Two fingers of the robot's hand swivel on gears, and a small gear motor turns them. Please design the pinion on its shaft.

The wheel that it drives has 46 teeth of module 2.5, 20° pressure angle, and a 20 mm face; the axes are 82.5 mm apart. The motor's shaft is 12 mm across with a 4 mm key that stands 1.5 mm proud, and it ends level with the wheel's far face. There is no thread in its end. The plate that carries the motor lies 1 mm from the wheel's near face, and the motor's four countersunk screws go in from the gears' side, on a 40 mm circle round the shaft. The motor gives 45 Nm, and 60 Nm at peak, in both directions. The gears lie open at the back of the hand, in spray water and grit, and turn slowly and seldom. One a year.

The centre distance leaves 2 × 82.5 / 2.5 − 46 = 20 teeth, so the pitch circle is 50 mm and the tip 55 mm. The face matches the wheel's 20 mm.

Peak tooth force is 60 Nm / 0.025 m = 2.4 kN, and the root sees roughly 2,400 / (20 × 2.5 × 0.32) = 150 MPa. Grit is the harder test, so the teeth are hobbed in 16MnCr5 and case-hardened. Zinc plating keeps off rust, and the pinion is baked straight after it, lest hydrogen crack the hard case. The bore is ground last, since 8 µm of zinc in it would take 0.016 mm off its width and nearly double the grip. The teeth are thinned by 0.1 mm for backlash.

With no end screw, the fit must hold the pinion. The bore is 0.02 mm under the shaft, which gives about 160 MPa of pressure and, at a friction of 0.12, some 80 Nm. The key is there as a second hold. Pushing it on cold would take about 13 kN through the motor's bearings, so it goes on hot. At 180 °C the bore is 0.022 mm wider; more heat would soften the case. Freezing spray on the shaft, to −40 °C, gives another 0.008 mm, and the pinion slides on with 0.01 mm to spare.

A plain pinion couldn't be taken off again: the plate is only 1 mm behind it, too close for a puller's claws, and it covers the motor's screws, so the motor couldn't be changed. It therefore has two M6 threads in its outer face, 12 mm deep in 16 mm holes, on a 28 mm circle and square to the keyway. They leave about 5 mm of steel to the bore and to the roots of the teeth, and stop-off paste keeps them soft in hardening. A puller screwed into them bears on the shaft's end and spares the motor's bearings. Its 13 kN make 6.5 kN a screw, a third of the proof load of an M6 of class 12.9.

With the pinion off, the wheel still catches one of the motor's screws, whose 11.2 mm head lies 1.7 mm under its teeth. The plate's designer is asked to turn the motor's screw circle by 26°, so that the wheel's axis lies midway between two screws. Their heads then clear the teeth by 4 mm.

The part in build123d (millimetres):

```python
"""Swivel pinion. z runs along the motor's shaft: the motor's plate ends at z = 433, and the pinion reaches from 434 to the shaft's end at 454."""

import math
from build123d import *

X, Y, Z = Vector(1, 0, 0), Vector(0, 1, 0), Vector(0, 0, 1)
HERE = Location()


def path(corners, closed=False):
    """Edges through corners (u, v) or (u, v, radius)."""
    points, edges, ends = [Vector(*c[:2]) for c in corners], [], []
    for k, corner in enumerate(corners):
        at, arc = points[k], None
        start = end = at
        if len(corner) > 2 and corner[2]:
            back, on = (points[k - 1] - at).normalized(), (points[(k + 1) % len(points)] - at).normalized()
            half = math.acos(back.dot(on)) / 2
            start, end = (at + way * (corner[2] / math.tan(half)) for way in (back, on))
            arc = Edge.make_three_point_arc(start, at + (back + on).normalized() * (corner[2] / math.sin(half) - corner[2]), end)
        ends.append((start, arc, end))
    for (_, arc, end), (start, _, _) in zip(ends, ends[1:] + ends[:1] if closed else ends[1:]):
        edges += [arc] if arc else []
        edges += [Edge.make_line(end, start)] if (start - end).length > 1e-6 else []
    return edges


def outline(*corners):
    """A face through corners (u, v) or (u, v, radius)."""
    face = Face(Wire(path(corners, closed=True)))
    return face if face.normal_at().Z > 0 else Face(Wire(path(corners[::-1], closed=True)))


def rect(u0, v0, u1, v1, r=0):
    return outline((u0, v0, r), (u1, v0, r), (u1, v1, r), (u0, v1, r))


def disc(d, at=(0, 0)):
    return Face(Wire.make_circle(d / 2, Plane(origin=(*at, 0))))


def on(axis, at):
    """The sketch plane across an axis: across x it takes (y, z), across y (x, z), across z (x, y)."""
    return {"x": Plane.YZ.offset(at), "y": Plane.XZ.offset(-at), "z": Plane.XY.offset(at)}[axis]


def slab(face, axis, start, end, mode=Mode.ADD, at=HERE):
    """Extrudes a face along an axis, from start to end."""
    way = (at * Location({"x": X, "y": Y, "z": Z}[axis])).position - at.position
    extrude(at * (on(axis, start) * face), amount=abs(end - start), dir=way * math.copysign(1, end - start), mode=mode)


def gear_face(module, teeth, backlash):
    """A spur gear of 20 degrees, with the middle of a tooth on u."""
    pitch, involute = module * teeth / 2, lambda a: math.tan(a) - a
    base, root, tip = pitch * math.cos(math.radians(20)), pitch - 1.25 * module, pitch + module
    half = lambda r: (math.pi * module / 2 - backlash) / 2 / pitch + involute(math.radians(20)) - involute(math.acos(min(base / r, 1)))
    foot = root + 0.45 * module
    radii = [foot + (tip - foot) * k / 4 for k in range(5)]
    toe = half(foot) + 0.33 * module / root
    edges = []
    for k in range(teeth):
        at = lambda r, a: Vector(r * math.cos(a + k * math.tau / teeth), r * math.sin(a + k * math.tau / teeth))
        for way in (-1, 1):
            edges.append(Edge.make_three_point_arc(at(root, way * toe), at(root + 0.13 * module, way * (half(foot) + 0.1 * module / root)),
                at(foot, way * half(foot))))
            edges.append(Edge.make_three_point_arc(*(at(r, way * half(r)) for r in radii[::2])))
        edges.append(Edge.make_three_point_arc(at(tip, -half(tip)), at(tip, 0), at(tip, half(tip))))
        edges.append(Edge.make_line(at(root, toe), at(root, math.tau / teeth - toe)))
    return Face(Wire(edges))


def key_of(shaft):
    """Width and height over the shaft of a DIN 6885 key."""
    return {12: (4, 1.5), 24: (8, 3), 35: (10, 3)}[shaft]


def keyed(shaft, play=0.0, tight=0.0):
    width, height = key_of(shaft)
    return disc(shaft - tight if tight else shaft + play) + rect(0, -(width + play) / 2, shaft / 2 + height + 4 * play, (width + play) / 2)


SPIDER_Y = (413, 433)
SWIVEL_MODULE, SWIVEL_TEETH, SWIVEL_BACKLASH, SWIVEL_FACE = 2.5, (20, 46), 0.1, 20
GEAR_AT = SPIDER_Y[1] + 1
PULLER_D, PULLER_DEPTH, PULLER_CIRCLE = 6, 16, 28  # two M6 threads, 12 deep, kept soft in hardening

with BuildPart() as pinion:
    slab(gear_face(SWIVEL_MODULE, SWIVEL_TEETH[0], SWIVEL_BACKLASH) - keyed(12, 0.02, tight=0.02), "z", GEAR_AT, GEAR_AT + SWIVEL_FACE)
    for way in (1, -1):  # for the puller, square to the keyway
        slab(disc(PULLER_D, (0, way * PULLER_CIRCLE / 2)), "z", GEAR_AT + SWIVEL_FACE - PULLER_DEPTH, GEAR_AT + SWIVEL_FACE, Mode.SUBTRACT)

result = pinion.part
```
